At the end of a robot arm this piece offers the tool flange and houses a small circuit board; it carries 50 N and about 8 N m from an overhanging tool, in dust and splashes. A hand may also pull sideways with 200 N on that tool's grip, 123 beyond the tool's face and 256 off its axis; the arm's last joint gives way at a twist of about 34 N m. Measured from the tool's face, that face follows ISO 9409-1-50-4-M6 (63 h8 pilot, 31.5 H7 recess, four M6 and a 6 H7 dowel hole on a 50 circle), and a ring 75.5 across closes the body at 29.5, with a spigot 53.96 across and 1.5 deep, ten M2.5 screws on a 62 circle, and ten M3 screw tips between them that stick out by 1. The board is 51 across on two screws 42 apart, with looped wires above it that need 12 mm, and an M8 panel socket with an M8x1 thread looks out sideways at 22.5, in line with the dowel; 500 a year.

The standard's pilot and recess have to run true to the ring's seat, so I turn the body from 6061 bar, then drill and tap it. Black anodising protects it.

Outside it continues the ring's 75.5. A room with a 54 mm bore takes the board and centres the ring's spigot. The wall of 10.75 is thick enough for the M2.5 threads on the 62 circle and for the socket's M8x1 thread. A flat 12 across and 1 deep gives the socket's collar an even seat. Pockets 2.5 deep clear the tips of the M3 screws. Through a joint of bare metal on metal splashes would creep to the board, so the ring's seat has a groove for an O-ring 68x1, which is laid in before the ring is screwed on. The groove runs from 67.7 to 70.3 across, 1.15 outside the pockets, so that all the screws lie on the dry side. It is 0.8 deep, and the ring squeezes the 1 mm cord by 0.2.

The floor lies 12 above the tool's face, and 7 above the recess. That follows from the M6 threads: they are 8.5 deep, and with the drill's run-out and point they end 1 mm under the floor. So they stay blind, and no dust reaches the board through them. Of 8 N m the worst M6 gets only 4 x 8 / (4 x 0.05) = 160 N. The pull on the grip adds 200 x 0.123 = 24.6 N m, which makes it 4 x 32.6 / (4 x 0.05) = 652 N, still far below the 8 kN or so to which an M6 is tightened. Twist and pull together ask 34 / 0.025 + 200 = 1560 N of friction at the tool's face, where four M6 give 0.15 x 4 x 8000 = 4800 N. At the ring they ask 34 / 0.031 + 200 = 1300 N, and ten M2.5 tightened to 1.3 kN give 0.15 x 10 x 1300 = 1950 N.

CAD program (CadQuery, mm):

```python
"""Tool body. Z points toward the arm: the tool's face is at z = -39 and looks down, the ring's seat is at z = -9.5."""

import math
import cadquery as cq

FLANGE_REACH = 94
SLIP = 0.04
EDGE = 0.4  # lead-in
PITCH = {2.5: 0.45, 6: 1}
CLEAR = {3: 3.4}
DRILL_POINT = 140
GAP = 8
RIM = -47  # the output end
NECK = 75.5
COUPLING = (3, 62, tuple(a for a in range(30, 360, 30) if a != 180))  # screw, circle, angles
TOOL_LENGTH = FLANGE_REACH - (GAP - RIM)
TOOL_RING = 9.5
TOOL_ROOM = 54
TOOL_GROOVE = (67.7, 70.3, 0.8)  # for an O-ring 68x1: inside, outside, deep
TOOL_FLOOR = -27
TOOL_SOCKET_Z = -16.5
TOOL_SCREW_ANGLES = tuple(a for a in range(15, 360, 30) if a not in (15, 345))
TOOL_BOARD_SCREWS = [(0, 21), (0, -21)]
ISO_PILOT, ISO_RECESS, ISO_CIRCLE, ISO_DOWEL = (63, 6), (31.5, 5), 50, 6


def circle_of(diameter, angles):
    return [(diameter / 2 * math.cos(math.radians(a)), diameter / 2 * math.sin(math.radians(a))) for a in angles]


def spin(section):
    """Revolves a half section (radius, z) about Z."""
    return cq.Workplane("XZ").polyline(section).close().revolve(360, (0, 0), (0, 1))


def holes(z, spots, d, depth, core=None, drilled=None, way=1):
    """Pointed holes, to be cut. Their mouths are at z and look up, or down if way is -1."""
    core, drilled = core or d, drilled or depth
    wall = [(d / 2, 0), (d / 2, depth)]
    if drilled > depth:
        wall += [(core / 2, depth), (core / 2, drilled)]
    tip = drilled + core / 2 / math.tan(math.radians(DRILL_POINT / 2))
    bit = spin([(r, -way * deep) for r, deep in [(0, 0), *wall, (0, tip)]]).val()
    return (
        cq.Workplane("XY", origin=(0, 0, z))
        .pushPoints(spots)
        .eachpoint(lambda spot: bit.moved(spot), useLocalCoordinates=True)
    )


def tapped(z, spots, d, depth, way=1):
    return holes(z, spots, d, depth, d - PITCH[d], depth + 1.6 * PITCH[d], way)


def make_tool_body():
    face = -TOOL_LENGTH
    recess, pilot = ISO_RECESS[0] / 2, (ISO_PILOT[0] - SLIP) / 2
    neck, room = NECK / 2, TOOL_ROOM / 2
    step = face + ISO_PILOT[1]

    # with a lead-in at every square outer corner
    body = spin([
        (0, face + ISO_RECESS[1]),
        (recess, face + ISO_RECESS[1]),
        (recess, face + EDGE),
        (recess + EDGE, face),
        (pilot - EDGE, face),
        (pilot, face + EDGE),
        (pilot, step),
        (neck - EDGE, step),
        (neck, step + EDGE),
        (neck, -TOOL_RING - EDGE),
        (neck - EDGE, -TOOL_RING),
        (room + EDGE, -TOOL_RING),
        (room, -TOOL_RING - EDGE),
        (room, TOOL_FLOOR),
        (0, TOOL_FLOOR),
    ])

    # Sunk into the ring's seat, outside the screws' pockets.
    inside, outside, deep = TOOL_GROOVE
    body = body.cut(
        cq.Workplane("XY", origin=(0, 0, -TOOL_RING)).circle(outside / 2).circle(inside / 2).extrude(-deep)
    )

    screw, circle, angles = COUPLING
    # tool screws
    body = body.cut(tapped(face, circle_of(ISO_CIRCLE, range(45, 360, 90)), 6, 8.5, way=-1))
    # tool dowel, reamed
    body = body.cut(holes(face, circle_of(ISO_CIRCLE, [0]), ISO_DOWEL, 7, ISO_DOWEL - 0.2, 7.6, way=-1))
    # ring screws
    body = body.cut(tapped(-TOOL_RING, circle_of(circle, TOOL_SCREW_ANGLES), 2.5, 6.5))
    # coupling screw tips
    body = body.cut(holes(-TOOL_RING, circle_of(circle, angles), CLEAR[screw], 2.5))
    # board screws
    body = body.cut(tapped(TOOL_FLOOR, TOOL_BOARD_SCREWS, 2.5, 6.5))

    # socket
    socket = cq.Plane(origin=(neck, 0, TOOL_SOCKET_Z), xDir=(0, 1, 0), normal=(1, 0, 0))
    body = body.cut(cq.Workplane(socket).circle(12 / 2).extrude(-1))
    return body.cut(cq.Workplane(socket).circle(8 / 2).extrude(-11.5))


result = make_tool_body()
```
